Three spur gears lie in the front of a robot's hand, and this piece closes them in and carries the tool's reducer. The housing's front face is the datum; its outline is 91 mm in radius about the reducer's axis and 43 mm about a second axis 128 mm away. The reducer has a 148 mm spigot, 3 mm long, and sixteen M6 screws on a 166 mm circle that pass into the housing, spaced 20° with the gap toward the second axis. Four more M6 threads lie on a 73 mm circle about the second axis, at 70, 140, 220 and 290° from the line toward the reducer's axis. A 12 mm gear pin, 76 mm from the reducer's axis, rises 6 mm above the face and takes 3.5 kN at peak; a 6 mm pin stands at 164.5 mm. A 17 mm shaft passes through the centre. 300 a year.

Everything here lies flat, so I cut the cover from 10 mm aluminium plate by laser, to the housing's outline, and drill and mill it afterwards.

A recess 148.12 mm across and 4 mm deep centres the reducer's spigot and leaves a 6 mm floor. The reducer's own screws run through the cover into the housing, so they clamp all three together. Four more hold the tail. A 24 mm hole lets the input shaft through.

The gear pin would otherwise stand out of the housing as a cantilever. A reamed 12 mm hole supports its outer end. With half the load there, the pressure is 1.75 kN / (12 × 6 mm) = 24 MPa, low for this alloy. The same pin locates the cover, and the reamed 6 mm hole at the far end of the tail sets its angle.

The part in build123d (millimetres):

```python
"""Gear cover."""

import math
from typing import NamedTuple
from build123d import *

LEAD = 1  # lead-in chamfer of seats and pilots
PILOT_PLAY = 0.12  # of a large pilot in a milled seat
GRIP = 0.012
TIGHT = 0.03
PITCH = {3: 0.5, 4: 0.7, 5: 0.8, 6: 1, 8: 1.25, 10: 1.5, 12: 1.75, 16: 2, 20: 2.5, 24: 3}
CLEAR = {3: 3.4, 4: 4.5, 5: 5.5, 6: 6.6, 8: 9, 10: 11, 12: 13.5, 16: 17.5, 24: 25}
SINK = {4: 8, 5: 10, 6: 11, 8: 15, 10: 18, 12: 20, 16: 26}
DRILL_POINT = 140
KEY = 5
WAYS = {"+X": ((1, 0, 0), (0, 1, 0)), "-X": ((-1, 0, 0), (0, 1, 0)), "+Y": ((0, 1, 0), (1, 0, 0)), "-Y": ((0, -1, 0), (1, 0, 0)), "+Z": ((0, 0, 1), (1, 0, 0)), "-Z": ((0, 0, -1), (1, 0, 0))}


def facing(way, x=0, y=0, z=0):
    """The plane through a point whose normal points that way."""
    return Plane(origin=(x, y, z), z_dir=WAYS[way][0], x_dir=WAYS[way][1])


def polar(r, angle):
    return r * math.cos(math.radians(angle)), r * math.sin(math.radians(angle))


def ring(r, count, start=0):
    return [polar(r, start + 360 * k / count) for k in range(count)]


def spun(profile, on=Plane.XY):
    """The solid of an outline of (radius, height) points about a plane's normal."""
    outline = Wire.make_polygon([on.from_local_coords((r, 0, z)) for r, z in profile])
    return Solid.revolve(Face(outline), 360, Axis(on.origin, on.z_dir))


def tube(d, bore, z0, z1, on=Plane.XY):
    return spun([(bore / 2, z0), (d / 2, z0), (d / 2, z1), (bore / 2, z1)], on)


class Turned(NamedTuple):
    """A lathe piece about z. outside, inside: (diameter, from, to) in rising order, or (diameter, from, to, end diameter) for a taper; grooves: (root diameter, from, to)."""

    outside: list
    inside: list = []
    grooves: list = []
    edge: float = 0.5
    mouth: float = 0  # the bore's chamfer, if it differs

    def side(self, steps, way):
        """Corners (radius, z) along one side, with the ends chamfered."""
        points = [p for d, z0, z1, *end in steps for p in ((d / 2, z0), ((*end, d)[0] / 2, z1))]
        (r0, z0), (r1, z1), e = points[0], points[-1], way > 0 and self.mouth or self.edge
        start = [(r0 + way * e, z0), (r0, z0 + e)] if z0 == self.outside[0][1] and r0 else [points[0]]
        end = [(r1, z1 - e), (r1 + way * e, z1)] if z1 == self.outside[-1][2] and r1 else [points[-1]]
        return list(dict.fromkeys([*start, *points[1:-1], *end]))

    @property
    def profiles(self):
        return self.side(self.outside, -1), self.side(self.inside or [(0, self.outside[0][1], self.outside[-1][2])], 1)

    def solid(self):
        outer, inner = self.profiles
        body = spun(outer + inner[::-1])
        return body.cut(*[tube(1000, *groove) for groove in self.grooves]) if self.grooves else body


class Seat(NamedTuple):
    """A milled round face, pocket or bore. Its floor lies in the plane, and metal stands up to depth above it.
    cored: the opening that is there before; spigot: a pilot left standing; lead: the height of a chamfered mouth; edge: its chamfer."""

    on: Plane
    d: float
    depth: float
    cored: float = 0
    spigot: float = 0
    lead: float = 0
    fit: bool = False
    edge: float = LEAD

    def tools(self):
        r, inner, e = self.d / 2, self.spigot / 2, self.edge
        if self.lead and self.spigot:
            return [spun([(inner, 0), (r, 0), (r, self.depth), (inner - e, self.depth), (inner - e, self.lead), (inner, self.lead - e)], self.on)]
        mouth = [(r, self.lead - e), (r + e, self.lead)] if self.lead else [(r, self.depth)]
        return [spun([(inner, 0), (r, 0), *mouth, (inner, mouth[-1][1])], self.on)]


class Holes(NamedTuple):
    """Drilled holes that start in the plane. thread: tapped so deep; sink: (across, deep) of a counterbore; above: metal over the plane."""

    on: Plane
    points: list
    d: float
    depth: float
    thread: float = 0
    sink: tuple = ()
    ream: bool = False
    above: float = 0
    point: float = DRILL_POINT
    fine: float = 0  # the pitch, if it isn't the coarse one

    @property
    def pitch(self):
        return self.fine or PITCH[self.d]

    @property
    def drill(self):
        return self.d - self.pitch if self.thread else self.d - 0.2 * self.ream

    def tools(self):
        r, core = self.d / 2, self.drill / 2
        full = self.thread or self.depth - self.ream
        mouth = [(self.sink[0] / 2, self.above), (self.sink[0] / 2, -self.sink[1]), (r, -self.sink[1])] if self.sink else [(r, self.above)]
        foot = [(core, -full), (core, -self.depth)] if core < r else []
        tip = self.depth + core / math.tan(math.radians(self.point / 2))
        one = spun([(0, self.above), *mouth, (r, -full), *foot, (0, -tip)])
        return [one.moved(at) for at in self.places(0)]

    def places(self, lift=None):
        """Where a screw's head bears in each hole."""
        lift = (-self.sink[1] if self.sink else 0) if lift is None else lift
        return [self.on.location * Pos(u, v, lift) for u, v in self.points]

    def threads(self):
        return [{"male": False, "d": self.d, "pitch": self.pitch, "from": list(at.position), "to": list((at * Pos(0, 0, -self.thread)).position)} for at in self.places(0)]


def tapped(on, points, size, deep):
    return Holes(on, points, size, deep + 3 * PITCH[size], thread=deep)


def seat_for(radius):
    """The milled seat that takes a reducer's pilot."""
    return 2 * radius + PILOT_PLAY


def hub_for(d):
    """The ground bore of a keyed hub that is pressed onto a shaft."""
    return d + GRIP - TIGHT


def reamed(on, points, d, deep):
    return Holes(on, points, d, deep + 1, ream=True)


def passing(on, points, size, deep, sunk=0, above=0):
    return Holes(on, points, CLEAR[size], deep + 1, sink=(SINK[size], sunk) if sunk or above else (), above=above)


def flipped(points):
    """The same places, seen from the opposite side."""
    return [(u, -v) for u, v in points]


def machine(features):
    """Cuts seats and holes out of the part being built."""
    for feature in features:
        add(feature.tools(), mode=Mode.SUBTRACT)


class Reducer(NamedTuple):
    """The carrier's face is z = 0; the case's flange bears on its link at z = flange[1]."""

    carrier: float  # radii
    race: float
    neck: float
    rim: float
    spigot: float
    bore: float
    plate: float  # thickness of the carrier's front plate
    flange: tuple
    length: float
    head: float  # where the heads of the case screws bear
    case_screw: int
    case_points: list
    carrier_screw: int
    carrier_points: list
    sun: float
    eye: float  # the opening in the case's back
    dowel: tuple = (0, 0)  # diameter, and depth in the carrier
    dowel_points: list = []

    @property
    def layers(self):
        """The thickness of a disc, and where the carrier's rear plate begins and ends."""
        end = self.length - 2 - self.gear
        disc = round((end - self.plate) * 0.3)
        return disc, self.plate + 2 * disc + 1.5, end

    @property
    def gear(self):
        return max(5, round(self.length / 12))

    @property
    def orbit(self):
        return round((self.carrier + self.bore) / 2)

    @property
    def crank(self):
        return round((self.carrier - self.bore) * 0.16)

    @property
    def carrier_holes(self):
        return tapped(facing("-Z"), flipped(self.carrier_points), self.carrier_screw, self.plate - 1)._replace(depth=self.plate - 0.9)


def spaced(r, angles):
    return [polar(r, a) for a in angles]


HAND_REDUCER = Reducer(66, 72, 91, 91, 74, 17, 15, (4, 49), 52, 25, 6, spaced(83, range(30, 331, 20)), 8, ring(56, 12, 15), 13, 10, (10, 9), spaced(56, (-90, -30, 30, 90)))
BEARINGS = {"6003": (17, 35, 10), "6201": (12, 32, 10), "6903": (17, 30, 7), "6906": (30, 47, 9)}
MODULE, BACKLASH, PRESSURE = 2, 0.12, math.radians(20)
SHAFT_D = 17


def flank(radius, module, backlash, radii):
    """Half a tooth's angle at each radius of an involute gear."""
    base = radius * math.cos(PRESSURE)
    involute = lambda r: math.tan(a := math.acos(min(1, base / r))) - a
    return [(r, (math.pi * module / 2 - backlash) / 2 / radius + involute(radius) - involute(r)) for r in radii]


class Spur(NamedTuple):
    """A tooth and the keyway lie on +x. hub: (diameter, length) below z = 0; keyway: its width."""

    teeth: int
    width: float
    bore: float
    hub: tuple = ()
    keyway: float = KEY

    @property
    def radius(self):
        return self.teeth * MODULE / 2

    def blank(self, stock=0):
        start = -self.hub[1] if self.hub else 0
        return Turned([*([(self.hub[0], start, 0)] if self.hub else []), (2 * (self.radius + MODULE), 0, self.width)], [(self.bore - 2 * stock, start, self.width)], edge=0.4, mouth=0.4 + stock)

    def gaps(self):
        root, tip = self.radius - 1.25 * MODULE, self.radius + MODULE + 0.3
        start = max(self.radius * math.cos(PRESSURE), root + 0.3 * MODULE)
        side = [(r, math.pi / self.teeth - half) for r, half in flank(self.radius, MODULE, BACKLASH, [start + (tip - start) * k / 4 for k in range(5)])]
        at = lambda r, a: (r * math.cos(a), r * math.sin(a))
        flanks = [Edge.make_spline([at(r, k * a) for r, a in side]) for k in (1, -1)]
        foot = Wire.make_polygon([flanks[0] @ 0, at(root + 0.2 * MODULE, side[0][1] * 0.93), at(root, side[0][1] * 0.4), at(root, -side[0][1] * 0.4), at(root + 0.2 * MODULE, -side[0][1] * 0.93), flanks[1] @ 0], close=False)
        gap = Solid.extrude(Face(Wire([*flanks, *foot.edges(), Edge.make_line(flanks[0] @ 1, flanks[1] @ 1)])), (0, 0, self.width))
        return [gap.moved(Rot(0, 0, 360 * (k + 0.5) / self.teeth)) for k in range(self.teeth)]


HUB_BORE = hub_for(SHAFT_D)
HAND_PINION, HAND_IDLER, HAND_WHEEL = Spur(26, 14, SHAFT_D), Spur(26, 14, BEARINGS["6201"][1] - GRIP, keyway=0), Spur(50, 14, HUB_BORE)
IDLER_Y = -HAND_WHEEL.radius - HAND_IDLER.radius
LAY_Y = IDLER_Y - HAND_IDLER.radius - HAND_PINION.radius
COVER_T = 10
KEEL = 43
A6_CASE_POINTS = [(-u, v) for u, v in HAND_REDUCER.case_points]  # mirrored, so that the gap lies toward the second axis
KEEL_SCREWS = [(LAY_Y + u, v) for u, v in spaced(36.5, (70, 140, 220, 290))]
KEEL_DOWEL = (LAY_Y - 36.5, 0)


def keel_outline(r):
    waist = math.sqrt(r * r - KEEL * KEEL)
    arcs = [Edge.make_three_point_arc((-waist, KEEL), (r, 0), (-waist, -KEEL)), Edge.make_three_point_arc((LAY_Y, -KEEL), (LAY_Y - KEEL, 0), (LAY_Y, KEEL))]
    return Face(Wire([*arcs, Edge.make_line((-waist, -KEEL), (LAY_Y, -KEEL)), Edge.make_line((LAY_Y, KEEL), (-waist, KEEL))]))


COVER_TOP = facing("+Z", z=COVER_T)
COVER_SEAT = Seat(COVER_TOP.offset(-4), seat_for(HAND_REDUCER.spigot), 4, cored=24, lead=4, fit=True)
COVER_HOLES = [passing(COVER_TOP, A6_CASE_POINTS + KEEL_SCREWS, 6, COVER_T), reamed(COVER_TOP, [KEEL_DOWEL], 6, COVER_T + 1), reamed(COVER_TOP, [(IDLER_Y, 0)], 12, COVER_T + 1)]


def cover_outline():
    return keel_outline(HAND_REDUCER.rim).cut(Face(Wire.make_circle(12))).face()


with BuildPart() as part:
    extrude(cover_outline(), COVER_T, dir=(0, 0, 1))
    machine([*COVER_HOLES, COVER_SEAT])

result = part.part
```
